In a small robot arm the forearm begins with a servo in its holder and continues as a fork. One piece must join the two.

- Datum: the elbow axis. x runs along the forearm, y along the elbow axis, z square to both.
- The holder's flat face lies at z = −14.9 and looks toward −z. It has four M3 holes on a 14 mm circle round x = 20.2, y = −5.
- The fork's back lies at x = 47.5 and looks toward the elbow. It has four M3 holes on a 14 mm circle round y = 0, z = 0.
- The holder ends at x = 39. Nuts on the fork's bolts must fit between.
- The joint bends with up to 0.9 N m about the elbow's direction.
- Outdoors, shaken while driving.
- Ten a year.

The two faces stand square to each other, so an angle with one bend joins them. I cut it from 1.9 mm 5052, bend it once, then tumble and anodise it.

The hole patterns lie 5 mm apart sideways. I centre the 25 mm strip between them, at y = −2.5, so each pattern is only 2.5 mm off its middle and keeps metal on both sides. The long leg runs under the holder from x = 10; the short one rises to z = 12.5 against the fork.

The sheet is bent the weak way, so the long leg's bolt holes decide. Between two 3.4 mm holes 18.2 mm of width is left: 0.9 N m over 11 mm³ gives 82 MPa, under half of what the alloy bears before it yields.

The short leg's inner face is at x = 45.6. That leaves 6.5 mm to the holder, enough for thin nuts slipped in from the side.

CAD program (build123d, mm):

```python
"""Elbow bracket. Joins the elbow's cradle to the forearm's fork, in the forearm's coordinates."""

import math
from build123d import *

MEDIUM = 1.9
CLEAR = {2.5: 2.9, 3: 3.4, 4: 4.5, 5: 5.5}
SERVO_L = 40.4
SERVO_NOSE = 10.1
SERVO_MID = SERVO_NOSE - SERVO_L / 2
HORN_TOP = 17
HORN_PCD = 14
CRADLE_SIDE = 14.9
CRADLE_PATTERN = 14
FORK_W = 25
FORK_IN = 52
FORK_L = 52.5
FOREARM = 100
SERVO_SHIFT = FORK_IN / 2 - HORN_TOP  # y of the servo's mounting ears
SIDE_STEP = CRADLE_PATTERN - SERVO_SHIFT  # how far the holder's hole pattern lies toward -y


def boss(point, way, d, length, mode=Mode.ADD):
    with Locations(Plane(point, z_dir=way)):
        Cylinder(d / 2, length, align=(Align.CENTER, Align.CENTER, Align.MIN), mode=mode)


def bore(point, way, d, length):
    boss(point, way, d, length, Mode.SUBTRACT)


def folded(points, t, plane):
    """The section of a sheet along a middle line, bent at an inside radius of one thickness."""
    path = [Vector(p) for p in points]
    normals = [(b - a).normalized().rotate(Axis.Z, 90) for a, b in zip(path, path[1:])]
    mitres = [normals[0], *((a + b) / (1 + a.dot(b)) for a, b in zip(normals, normals[1:])), normals[-1]]
    left, right = ([p + m * side * t / 2 for p, m in zip(path, mitres)] for side in (1, -1))
    with BuildSketch(plane) as sketch:
        Polygon(*[(p.X, p.Y) for p in right + left[::-1]], align=None)
        for k in range(1, len(path) - 1):
            inner, outer = (left, right) if normals[k - 1].cross(normals[k]).Z > 0 else (right, left)
            fillet(sketch.vertices().sort_by_distance(outer[k])[0], 2 * t)
            fillet(sketch.vertices().sort_by_distance(inner[k])[0], t)
    return sketch.sketch


def circle_of(pcd, count, start):
    return [(pcd / 2 * math.cos(a), pcd / 2 * math.sin(a)) for a in (math.radians(start + 360 * k / count) for k in range(count))]


DOWN = (0, 0, -1)
RIGHT = (1, 0, 0)
LEFT = (-1, 0, 0)
BACK = (0, 1, 0)
HORN_HOLES = circle_of(HORN_PCD, 4, 45)


def pattern(point, way, length):
    """The arm brackets' common holes: one in the middle and the horn's four round it."""
    plane = Plane(point, x_dir=RIGHT if way[0] == 0 else BACK, z_dir=way)
    bore(point, way, 6, length)
    for p in HORN_HOLES:
        bore(plane.from_local_coords(p), way, CLEAR[3], length)


t, x, z = MEDIUM, FOREARM - FORK_L, -CRADLE_SIDE - MEDIUM / 2
with BuildPart() as part:
    extrude(folded([(10, z), (x - t / 2, z), (x - t / 2, FORK_W / 2)], t, Plane.XZ.offset(SIDE_STEP / 2)), amount=FORK_W / 2, both=True)
    fillet(part.edges().filter_by(Axis.X).group_by(Axis.Z)[-1] + part.edges().filter_by(Axis.Z).group_by(Axis.X)[0], 2.5)
    pattern((-2 * SERVO_MID, -SIDE_STEP, -CRADLE_SIDE), DOWN, t)
    pattern((x, 0, 0), LEFT, t)

result = part.part
```
